This piece holds a toy cannon's dart against its spring and lets it go at the press of a finger. Datum: its pivot axis, along Y; X towards the muzzle, Z up.

- The pivot lies in two slots, 2.0 mm wide, 7.6 mm apart over their ends.
- Well between them: 5.0 mm wide, front wall at x = 4.6, lid at z = 4.6. It is open to the back, past the breech face at x = −2.2, above z = −2.6.
- Dart: axis at z = −1.4, tail 3.6 mm across, coned over its last 1.3 mm to 1.8 mm at the end. Its groove, 2.0 mm across, runs from x = 3.2 to 5.2. It pulls forward with 3.9 N, and this pull must not release it.
- Return spring: axis x = 2.2, 2.3 mm inside, 0.9 N with its foot at z = 2.4.
- Finger force: at most 4 N, and it must bear 4 N.
- The dart latches by itself when pushed in.
- 50,000 a year.

The dart's pull must not open the catch, so the hook meets the tail at pivot height: contact runs from z = −0.3 to 0.4, and the force has almost no lever. The hook dips 0.7 mm below the tail's edge. The incoming dart's cone starts at z = −0.5, 0.2 mm under the hook, and lifts it; a chamfer on the hook's front leaves room for a dart that sits a little high.

A finger presses down on an eye 6.2 mm behind the pivot, while the hook is 3.2 mm ahead. The return spring costs 0.9 × 2.2 / 6.2 = 0.3 N there, and friction at the catch and in the pivots adds to it. I expect about 1.4 N, to be tested. The eye rocks on the breech face, which stops it at rest and after 22°, so a hard push ends on the barrel.

The pivots are stubs 1.8 mm across. A 4 N press at the lower stop puts about 4 × 6 / 3 = 8 N on the breech and a little more on the two pivots together, which bends them with less than 10 MPa. A small spigot centres the spring. The eye has a 4.9 mm hole.

Acetal slides on the dart without grease. The lever is moulded flat, parted on its middle plane.

The model, in build123d:

```python
"""Trigger. A lever on two stub pivots: its hook lies in the dart's groove. The eye rocks on the breech, which stops it both ways.
The origin is not the brief's datum: here the pivot axis lies at x = -1.3, z = 11.0. X and Z point the same way."""

import math
from functools import cache
from build123d import *

PITCH = 8.0
PLAY = 0.1  # the default hole length is the pitch less this at each end
DRAFT = 0.6  # degrees
TAPER = math.tan(math.radians(DRAFT))
HOLE_D = 4.9
RECESS_D, RECESS_H = 6.2, 0.8  # counterbore at both ends of a pin hole
BEAM_T = PITCH - 2 * PLAY
BORE_Z = 9.6
BREECH_X = -3.5
SEAT_X = 4.5
TOWER_W = 7.6
TOWER_WALL = 1.2
TOWER_X, TOWER_L = (BREECH_X + SEAT_X) / 2, SEAT_X - BREECH_X
WELL_W = 5.0
WELL_L = TOWER_L - 2 * TOWER_WALL
SLIDE_PLAY, TRIGGER_PLAY = 0.1, 0.2
EYE_X, EYE_Z, EYE_D, EYE_W, EYE_RECESS_D = -7.5, 11.6, 7.2, 6.4, 5.6
PIVOT_X, PIVOT_Z, PIVOT_D, TRIGGER_TURN = -1.3, 11.0, 1.8, 22.0
TRIGGER_TOP, CATCH_T, CATCH_LEAD, STOP_LAND = 13.4, 1.2, 0.5, 1.0
BORE_LEAD = 0.3  # the spring's spigot narrows by so much a side toward its tip
SPRING_X = 0.9
SPIGOT_D = 2.0
SPIGOT_H = 1.2
TAIL_D = 3.6
GROOVE_D = 2.0
CATCH_X = TOWER_X + WELL_L / 2 - TRIGGER_PLAY - CATCH_T
BASE = (Align.CENTER, Align.CENTER, Align.MIN)


def turned(*corners):
    """A solid of revolution about Z through corners (diameter, z)."""
    with BuildPart() as solid:
        with BuildSketch(Plane.XZ):
            Polygon(*[(d / 2, z) for d, z in corners], align=None)
        revolve(axis=Axis.Z)
    return solid.part


@cache
def pin_hole(length=BEAM_T, recess=RECESS_D):
    """A pin hole along Z with a counterbore at each end, about its middle."""
    end, land = length / 2, length / 2 - RECESS_H
    half = [(HOLE_D + 2 * TAPER * land, land), (recess, land), (recess + 2 * TAPER * RECESS_H, end), (0, end)]
    return turned(*[(d, -z) for d, z in reversed(half)], (HOLE_D, 0), *half)


def pressed_to_breech(z):
    """The x of the trigger's point at height z that lies on the breech when the eye is fully down."""
    turn = math.radians(TRIGGER_TURN)
    return PIVOT_X + (BREECH_X - PIVOT_X + (z - PIVOT_Z) * math.sin(turn)) / math.cos(turn)


front, hub, top, bottom = CATCH_X + CATCH_T, PIVOT_D / 2, EYE_Z + EYE_D / 2, EYE_Z - EYE_D / 2
catch_z, arch_z = BORE_Z + GROOVE_D / 2 + SLIDE_PLAY, BORE_Z + TAIL_D / 2 + 2 * TRIGGER_PLAY
with BuildPart() as trigger:
    with BuildSketch(Plane.XZ):
        with Locations((EYE_X, EYE_Z)):
            Circle(EYE_D / 2)
        Polygon((EYE_X, bottom), *[(pressed_to_breech(z), z) for z in (bottom, bottom + STOP_LAND)], (EYE_X + EYE_D / 2, EYE_Z),
                (BREECH_X, top - STOP_LAND), (BREECH_X, top), (EYE_X, top), align=None)
    extrude(amount=EYE_W / 2, both=True, taper=DRAFT)
    with BuildSketch(Plane.XZ):
        Polygon((EYE_X, PIVOT_Z - hub), (PIVOT_X, PIVOT_Z - hub), (TOWER_X, arch_z), (CATCH_X, arch_z), (CATCH_X, catch_z),
                (front - CATCH_LEAD, catch_z), (front, catch_z + CATCH_LEAD), (front, TRIGGER_TOP), (EYE_X, TRIGGER_TOP), align=None)
    extrude(amount=WELL_W / 2 - TRIGGER_PLAY, both=True)
    with Locations((PIVOT_X, 0, PIVOT_Z)):
        Cylinder(hub, TOWER_W - 2 * TRIGGER_PLAY, rotation=(90, 0, 0))
    with Locations((SPRING_X, 0, TRIGGER_TOP)):
        Cone(SPIGOT_D / 2, SPIGOT_D / 2 - BORE_LEAD, SPIGOT_H, align=BASE)
    with Locations(Location((EYE_X, 0, EYE_Z), (90, 0, 0))):
        add(pin_hole(EYE_W, EYE_RECESS_D), mode=Mode.SUBTRACT)

result = trigger.part
```
